Seal between the case and lid of a drone's battery pack. Datum: the middle of the case, seen from above.

- Case rim: 286 × 110, wall 2.5, corners of 8. On one long side a flat-floored head sticks out to y = −120, 144 wide at its root and 132 at its end. The two inner corners at its root are sharp.
- Lid: same outline, but rounded by 8 in those two corners, wall 2. Stops hold it 2.0 above the rim.
- In the head, a power socket of 76 × 34 stands at (0, −96), also 2.0 above the floor. A plug of 64 × 24 enters it from below, through an opening of 67 × 27 in the floor.
- Two bosses, 8 across, rise through the joint at (±48, −96) and carry the socket's lugs. A screw through the lid goes into each.
- The four screws at the lid's ends lie outside the outline.
- Water from rain and rinsing must reach neither cells nor contacts.
- 30,000 a year.

Lid and socket both stand 2 mm above the same plane, so one flat seal can serve both and no joint is left between two seals. The rim is thin and a moulded case is never quite flat. Soft closed-cell foam forgives that at low screw force, where solid rubber would bow the wall.

- The sheet is 3 mm thick, squeezed by a third to 2.
- Its outer edge follows the lid. The main window is 277 × 101 mm, which leaves a band 4.5 mm wide. That is wider than the 2.5 mm wall, so the strip doesn't tear in handling. The spare 2 mm lie inside the wall and help only where the sheet lies too far out. Where it lies too far in, the lid's 2 mm wall loses as much foam as the sheet is off, so it is laid flush with the case's edge.
- Over the head the sheet stays whole but for a 67 × 27 mm window, 1.5 mm clear of the plug all round. The socket presses on at least 3.5 mm of foam round it.
- Two 9 mm holes clear the bosses.

It is die cut in one stroke.

As drawn, the joint doesn't seal in the two inner corners at the head's root. The case is sharp there, so the outline runs 2.8 mm past it, the lid's 2 mm wall presses on foam with next to nothing under it, and water can get in. The case's designer is asked to round the floor of the head by 8 mm in both corners, like seal and lid, and this must be done before the case is made. With rounded corners the floor carries the foam under the whole of that wall, and the seal keeps the lid's outline.

The part in CadQuery (millimetres):

```python
"""Lid seal."""

import cadquery as cq

BATTERY_W = 286
BATTERY_D = 110
BATTERY_Y = -180
PLUG_Y = -276
LID_SEAL_T = 3
PLUG = (64, 24)


def both(points):
    return [(side * x, y) for x, y in points for side in (1, -1)]


def mirrored(half):
    """A whole outline from its right half."""
    return half + [(-x, y) for x, y in reversed(half)]


SOCKET_SCREWS = both([(48, PLUG_Y - BATTERY_Y)])
LID_PLAN = mirrored([(BATTERY_W / 2, BATTERY_D / 2), (BATTERY_W / 2, -BATTERY_D / 2), (72, -BATTERY_D / 2), (66, -120)])
LID_PLAN_R = 8
LID_SEAL_HOLES = [(BATTERY_W - 9, BATTERY_D - 9, 4, 0, 0), (PLUG[0] + 3, PLUG[1] + 3, 2, 0, PLUG_Y - BATTERY_Y)]
LID_SEAL_EYE = 9  # clears the bosses under the socket

# also seals the socket to the floor of the head
part = cq.Workplane("XY").polyline(LID_PLAN).close().extrude(LID_SEAL_T).edges("|Z").fillet(LID_PLAN_R)
for width, height, radius, x, y in LID_SEAL_HOLES:
    part = part.cut(
        cq.Workplane("XY", origin=(x, y, 0))
        .rect(width, height)
        .extrude(LID_SEAL_T)
        .edges("|Z")
        .fillet(radius)
    )
part = part.cut(cq.Workplane("XY").pushPoints(SOCKET_SCREWS).circle(LID_SEAL_EYE / 2).extrude(LID_SEAL_T))

result = part
```
